This cap closes the back wall of a gearbox round the tail of a milling spindle, keeps in the oil that feeds the rear bearing, and carries a standard 50 x 72 x 8 lip seal. It fits a 110 mm bore in a flat machined face, the datum; a 12 mm wide, 14 mm deep oil-return pocket cuts the bottom of the bore out to 66 mm from the axis and must be covered but not blocked. The spindle's lock nut ends 19 mm inside the face, the 50 mm tail turns at up to 1700 rpm and ends 6 mm outside it, where a drawbar collar bears, and 200 caps are needed a year.

The cap has to centre a seal and cover a pocket, and it carries no load. Plain S235, turned from bar, is enough.

A spigot of 109.95 mm centres the seal on the spindle. It is 8 mm long, the seal's own width, so 6 mm of the pocket's 14 mm depth stays open to the oil. It also stays 11 mm clear of the lock nut.

The seal is pressed into a 72 mm bore from the inside, against a 4 mm thick lip. Oil can only push it home. A sharp mouth can shave the seal's outside as it goes in, so the bore has a lead-in 1 mm long at 20 degrees. It leaves 7 mm of straight bore to hold the seal. The lip's 52 mm hole leaves 1 mm round the spindle.

The flange is 146 mm across, which gives 7 mm of land beyond the pocket. The pocket brings oil to this joint, and dry metal would weep, so the flange is bedded in flange sealant. At 4 mm thick it ends 2 mm short of the spindle's tail. Four M6 screws sit on a 130 mm circle at 45 degrees, away from the pocket at the bottom.

The part in CadQuery (millimetres):

```python
"""Rear cap."""

import cadquery as cq

CLEAR = {3: 3.4, 4: 4.5, 5: 5.5, 6: 6.6, 8: 9, 10: 11, 12: 13.5, 16: 17.5, 20: 22}
RUN = 0.05

spigot = cq.Workplane("XY").workplane(offset=-8).circle((110 - RUN) / 2).extrude(8)
lead_in = cq.Solid.makeCone(72.73 / 2, 72 / 2, 1, cq.Vector(0, 0, -8))  # 20 degrees, for the seal

cap = (
    cq.Workplane("XY")
    .circle(146 / 2)
    .extrude(4)
    .union(spigot)
    .faces("<Z")
    .edges()
    .chamfer(0.5)
    .faces("<Z")
    .workplane(origin=(0, 0, -8))
    .cboreHole(52, 72, 8)
    .cut(lead_in)
    .faces(">Z")
    .edges()
    .chamfer(0.5)
    .faces(">Z")
    .workplane(origin=(0, 0, 4))
    .polarArray(130 / 2, 45, 360, 4)
    .hole(CLEAR[6])
)

result = cap
```
